The drone's camera and its fork, under 25 g together, turn on a roll motor. Design what hangs that motor from the body. Datum: the motor's rear face on its axis; x sideways, y forward, z up.

Four silicone dampers hang from the body at x ±9, y 20.8 and x ±12, y 0.8. Their necks, 3.4 mm thick and 1.2 mm long, begin at z 22; the body's underside is at z 29. The motor is 14 mm across and 7 mm long, with two M1.6 threads in its rear face at z ±4.5 and leads leaving at its centre.

The fork must stop at 30° of roll each way. It has two upright ribs, whose inner flanks are at x ±8, from z 0 to 10 and y 2.8 to 5.8. Everything else on the fork stays ahead of y 5.8.

The motor gives 5 mN m at most. Vibration from the rotors is constant. 50,000 a year.

The shape is an angle: a plate for the dampers and a leg for the motor. I mould it in polycarbonate, which is tough, since a drone will fall now and then.

The plate is 1.2 mm thick, the length of the dampers' necks, with four 3.4 mm holes. It spreads to 31 mm at the motor's end, where the wider pair sits. The middle has an opening of 13 × 12 mm.

The leg is 1.8 mm thick at its foot, 2.2 mm at the plate, and about 15 mm wide, just over the motor. Two ribs behind it stiffen the corner, where the hanging weight bends it. It has two 1.8 mm screw holes and a 4 mm hole for the leads.

Two lugs stand forward above the motor, from z 8 to 12. Their flanks lean 30°, so a rib arrives flat against one at the end of the roll. With a lever of about 7 mm, 5 mN m is only 0.7 N.

The front corner between plate and leg has a radius of 0.6 mm, and so have the lugs' roots. Polycarbonate is notch-sensitive, and the hanging weight pulls that corner open at every shake and fall, so a sharp one can crack there. With sharp edges the lugs would be only 1.6 mm apart at their upper ends, and the radii at their roots would run into each other, so I round the lugs' edges too.

CAD program (CadQuery, mm):

```python
"""Gimbal bracket. Hangs on four dampers and carries the roll motor.

Drawn in the aircraft's coordinates: y runs toward the tail, z up. The motor's rear face is at y -65.2, its axis at x 0, z 21.
"""

import math
import cadquery as cq

WALL = 1.2
PIN_DRAFT = 0.7
INSIDE_R = 0.6  # where walls meet inside, and at the lugs' roots
SMALL_CLEAR = 1.8
PITCH_Y = -94
GIMBAL_Z = 21
FORK_BACK = (11.4, 23)
GIMBAL_MOTOR_L = 7
GIMBAL_BORE = 3
GIMBAL_HOLES = 9
ROLL_MOTOR_Y = 21.8
BRACKET_Z, BRACKET_PLAN, BRACKET_LEG = 43, [(12.5, -90), (15.5, -70), (15.5, -61.5)], (15, 1.8)
DAMPERS = [(9, -86), (12, -66)]
DAMPER_NECK = 3.4
ROLL_RANGE, ROLL_RIB, ROLL_LUG_Z = 30, (8, 10, 3), (8, 12)  # the roll stops: x, height and reach of the fork's ribs, and the bracket's lugs


def tan(degrees):
    return math.tan(math.radians(degrees))


def both(half):
    """The whole of a plan that is given for x >= 0."""
    return [*half, *[(-x, y) for x, y in reversed(half) if x]]


def pairs(*places):
    return [(side * x, *rest) for x, *rest in places for side in (1, -1)]


def outline(points, blend):
    """A closed wire through the points, its corners blended over that length."""
    ring = [cq.Vector(*p) for p in points]

    def toward(k, m):
        return ring[k] + (ring[m] - ring[k]).normalized() * blend

    edges = []
    for k, corner in enumerate(ring):
        after = (k + 1) % len(ring)
        edges.append(cq.Edge.makeBezier([toward(k, k - 1), corner, toward(k, after)]))
        edges.append(cq.Edge.makeLine(toward(k, after), toward(after, k)))
    return cq.Wire.assembleEdges(edges)


def roll_lug():
    """Stands where a rib of the fork lies when that has rolled to its end."""
    x, _, reach = ROLL_RIB
    root, tip = face + 0.2, PITCH_Y + FORK_BACK[1] + reach / 3
    cos = math.cos(math.radians(ROLL_RANGE))

    def section(y, by):
        low, high = ROLL_LUG_Z[0] + by, ROLL_LUG_Z[1] - by
        points = []
        for z, order in ((low, 1), (high, -1)):
            flank = (x + 0.06) / cos - z * tan(ROLL_RANGE)
            ends = [flank - 1.6 + by / cos, flank - by / cos]
            points += [(a, y, GIMBAL_Z + z) for a in ends[::order]]
        return outline(points, 0.5)  # rounded edges keep the radii at the two lugs' roots apart

    sections = [section(root, 0), section(tip, (root - tip) * tan(PIN_DRAFT))]
    return cq.Workplane(obj=cq.Solid.makeLoft(sections, True))


face = PITCH_Y + ROLL_MOTOR_Y + GIMBAL_MOTOR_L
(width, thick), r = BRACKET_LEG, BRACKET_LEG[0] / 2

leg = (
    cq.Workplane("XZ", origin=(0, face, 0))
    .moveTo(r - 0.3, GIMBAL_Z)
    .lineTo(r + 0.3, BRACKET_Z)
    .lineTo(-r - 0.3, BRACKET_Z)
    .lineTo(0.3 - r, GIMBAL_Z)
    .threePointArc((0, GIMBAL_Z - r + 0.3), (r - 0.3, GIMBAL_Z))
    .close()
    .extrude(-3)
)
lug = roll_lug()
lug_roots = cq.selectors.BoxSelector(
    (-6, face - 0.01, GIMBAL_Z + ROLL_LUG_Z[0] - 1),
    (6, face + 0.01, GIMBAL_Z + ROLL_LUG_Z[1] + 1),
)
leg = leg.union(lug).union(lug.mirror("YZ")).edges(lug_roots).fillet(INSIDE_R)  # round the lugs' roots

leg_back = (
    cq.Workplane("YZ")
    .polyline([
        (face + thick, GIMBAL_Z - r),
        (face + 5, GIMBAL_Z - r),
        (face + 5, BRACKET_Z),
        (face + thick + 0.4, BRACKET_Z),
    ])
    .close()
    .extrude(width, both=True)
)
bracket = leg.cut(leg_back)

for x in (5.5, -5.5):
    sections = [
        cq.Wire.makePolygon(
            [
                cq.Vector(x - half, face + 1, z),
                cq.Vector(x + half, face + 1, z),
                cq.Vector(x + half, face + reach, z),
                cq.Vector(x - half, face + reach, z),
            ],
            close=True,
        )
        for z, half, reach in ((GIMBAL_Z + 5, 0.5, 1.9), (BRACKET_Z, 0.7, 3.6))
    ]
    bracket = bracket.union(cq.Workplane(obj=cq.Solid.makeLoft(sections, True)))

window = (
    cq.Workplane("XY", origin=(0, -76, BRACKET_Z))
    .rect(13, 12)
    .extrude(WALL)
    .edges("|Z")
    .fillet(3)
)
plate = (
    cq.Workplane("XY", origin=(0, 0, BRACKET_Z))
    .polyline(both(BRACKET_PLAN))
    .close()
    .extrude(WALL)
    .edges("|Z")
    .fillet(2.5)
    .pushPoints(pairs(*DAMPERS))
    .circle(DAMPER_NECK / 2)
    .cutThruAll()
    .cut(window)
)
bracket = bracket.union(plate)

# the hanging weight pulls this corner open
leave = INSIDE_R + 0.2
y, z = face + leave / 20, BRACKET_Z + leave / 20
cove = (
    cq.Workplane("YZ", origin=(-r - 0.25, 0, 0))
    .moveTo(y - leave, z)
    .bezier([(y, z), (y, z - leave)], includeCurrent=True)
    .lineTo(y + leave / 2, z - leave)
    .lineTo(y + leave / 2, z + leave / 2)
    .lineTo(y - leave, z + leave / 2)
    .close()
    .extrude(2 * r + 0.5)
)
bracket = bracket.union(cove)

# For the roll motor's leads and its two screws.
result = (
    bracket.copyWorkplane(cq.Workplane("XZ", origin=(0, face, GIMBAL_Z)))
    .pushPoints([(0, 0)])
    .circle((GIMBAL_BORE + 1) / 2)
    .pushPoints([(0, GIMBAL_HOLES / 2), (0, -GIMBAL_HOLES / 2)])
    .circle(SMALL_CLEAR / 2)
    .cutThruAll()
)
```
